Inside a plug-in tap-off box (230 V, 16 A), this part carries the contacts and opens the trunking's shutter ahead of them. Origin: outlet centre, underside of the 1 mm steel floor. Points are x/y in mm, x along the run.

Contacts 20 long and 8.6 wide stand at z 3.5: pickups 3/±34.5, earth 3/57.5, outgoing clips 32/±34.5. Pickups and earth send leaves 12 wide downward, earth lowest, to z -36. Cells at y ±11.5 stay empty here but serve other phases.

The shutter's edge must move from y 49.5 to 39 against 5.5 N. Reach it through a well at -17/46, 5 x 14.6 at its mouth, ending at z -53.

A cap with a 2.5 mm flange lies on top, with 3.2 mm holes at -16/0 and 57/0. The floor has M4 threads at 0/±79, 56/-54, 56/46. Shafts with 12 mm hubs run at y ±72 from x 9. Build rate: 4,000 a year.

The shutter has to be out of the way before the earth contact arrives, and that shapes the guide blade. It is 4.2 x 14 mm and reaches z -52, 1 mm short of the well's end. Its ramp moves 11 mm sideways over 16 mm of height, which covers the 10.5 mm stroke and ends at z -36, level with the lowest contact. There the shutter's 5.5 N bends the root to 5.5 x 37 / 137 = 1.5 MPa.

Blade and plate are one moulding in flame-retardant glass-filled PBT, which insulates the contacts and stays stiff. The 2.5 mm plate lies on the floor. Windows of 12.4 x 9 mm pass the leaves, while the 20 mm contacts above them rest on 3.8 mm of plate at both ends. Two fins in each of the four live cells keep pickup and clip apart.

Behind x 7.5 the plate narrows from 176 to 130 mm, clearing the shaft hubs by 0.9. Two 3 mm studs are heat-staked over the cap.

The model, in OpenSCAD:

```openscad
// Carrier base. Carries the contacts; its pointed guide blade wedges the shutter open ahead of them.

$fn = 96;
eps = 0.01;

DRAFT = 0.6;
SIDES = [-1, 1];
SHEET = 1;
PITCH = 23;
POLES = [for (n = [0:4]) (n - 1.5) * PITCH];  // L1, L2, L3, N, PE
LIVE = [for (n = [0:3]) POLES[n]];
PE_Y = POLES[4];
JAW_X = 3;
BLADE_X = -17;
BLADE_Y = 46;
BLADE_T = 4.2;
BLADE_W = 14;
BLADE_L = 52;
STAKE_D = 3;
BASE_Z = 3.5;
CAP_Z = 6;
CARRIER_X = 21;
CARRIER_L = 86;
CARRIER_W = 176;
CARRIER_HOLES = [[0, -79], [0, 79], [56, -54], [56, 46]];  // the rear screws stand clear of the live tabs
CARRIER_STAKES = [[-16, 0], [57, 0]];
CELL_W = 10.2;
FED = [LIVE[0], LIVE[3]];  // L1 and N; a box for L2 or L3 has its contacts in that cell
LOAD_X = 32;
LEAF_W = 12;
LEAF_T = 1;
LEAF_Y = 3.8;
JAW_L = 20;
JAW_TOP = 26;
TAB_Z = 12;
CLAMP_X = 32;
CLAMP_Y = 72;
HUB_R = 6;
SHAFT_X = CLAMP_X - 23;

staked = true;

tip = -BLADE_L;
edge = BLADE_Y - BLADE_W / 2;
back = BLADE_Y + BLADE_W / 2;

// How far a drafted wall leans in over a height.
function lean(height) = height * tan(DRAFT);

// A moulded block that narrows from z0 to z1.
module pad(length, width, z0, z1) {
    inset = 2 * lean(z1 - z0);
    translate([0, 0, z0])
        linear_extrude(height = z1 - z0, scale = [1 - inset / length, 1 - inset / width])
            square([length, width], center = true);
}

// A round pad.
module stud(d, z0, z1) {
    translate([0, 0, z0])
        cylinder(h = z1 - z0, r1 = d / 2, r2 = d / 2 - lean(z1 - z0));
}

// A rectangular window from z0 to z1, open at both ends.
module cut(length, width, z0, z1) {
    translate([-length / 2, -width / 2, z0 - eps])
        cube([length, width, z1 - z0 + 2 * eps]);
}

// Studs through a piece that lies from z0 to z1, as moulded or with their heat-staked heads.
module stakes(at, z0, z1, staked) {
    head_d = 1.5 * STAKE_D;
    head_h = 1.2;
    for (p = at)
        translate(p) {
            stud(STAKE_D, z0 - eps, staked ? z1 + eps : z1 + head_h * pow(head_d / STAKE_D, 2));
            if (staked)
                stud(head_d, z1, z1 + head_h);
        }
}

// The carrier's corners give way to the clamps' shafts.
module cut_shaft_room() {
    length = 2 * (CARRIER_L - SHAFT_X + 1.5);
    width = CARRIER_W - 2 * (CLAMP_Y - HUB_R - 0.9);
    for (s = SIDES)
        translate([CARRIER_L, CARRIER_W / 2 * s])
            cut(length, width, SHEET, TAB_Z);
}

// The blade's outline across one of its widths: drafted, bevelled at the tip, rounded into the base.
module blade_outline(width, bevel = 0, r = 0.8) {
    tip_x = width / 2 - lean(SHEET - tip);
    round_x = width / 2 - lean(r) + r / cos(DRAFT);
    steps = 24;
    side = concat(
        bevel > 0
            ? [[tip_x - bevel, tip], [tip_x + bevel * sin(DRAFT), tip + bevel * cos(DRAFT)]]
            : [[tip_x, tip]],
        [for (i = [0:steps])
            let (a = 180 - DRAFT - (90 - DRAFT) * i / steps)
            [round_x + r * cos(a), SHEET - r + r * sin(a)]],
        [[round_x, SHEET + 1]]
    );
    last = len(side) - 1;
    polygon(concat(side, [for (i = [0:last]) [-side[last - i][0], side[last - i][1]]]));
}

module blade() {
    intersection() {
        translate([BLADE_X, BLADE_Y, 0])
            rotate([90, 0, 0])
                linear_extrude(height = 2 * BLADE_W, center = true)
                    blade_outline(BLADE_T, bevel = 0.9);
        translate([BLADE_X, 0, 0])
            rotate([90, 0, 90])
                linear_extrude(height = 2 * BLADE_T, center = true)
                    difference() {
                        translate([BLADE_Y, 0])
                            blade_outline(BLADE_W + 0.1);
                        polygon([[edge, tip - eps], [edge + 11, tip - eps], [edge + 11, tip], [edge, tip + 16]]);
                        polygon([[back - 2, tip - eps], [back, tip - eps], [back, tip + 4], [back - 2, tip]]);
                    }
    }
}

module base_plate(r = 3) {
    hull()
        for (x = SIDES, y = SIDES)
            translate([CARRIER_X + x * (CARRIER_L / 2 - r), y * (CARRIER_W / 2 - r), 0])
                stud(2 * r, SHEET, BASE_Z);
}

fins = [JAW_X + JAW_L / 2 + 1.1, LOAD_X - JAW_L / 2 - 1.1];

difference() {
    union() {
        blade();
        base_plate();
        for (x = fins, y = LIVE)
            translate([x, y])
                pad(2, CELL_W - 1.4, BASE_Z - eps, JAW_TOP + 4);
        stakes(CARRIER_STAKES, BASE_Z, CAP_Z, staked);
    }
    for (y = concat(FED, [PE_Y]))
        translate([JAW_X, y])
            cut(LEAF_W + 0.4, 2 * LEAF_Y + LEAF_T + 0.4, SHEET, BASE_Z);
    cut_shaft_room();
    for (p = CARRIER_HOLES)
        translate([p[0], p[1], SHEET - eps])
            cylinder(h = BASE_Z - SHEET + 2 * eps, d = 4.5);
}
```
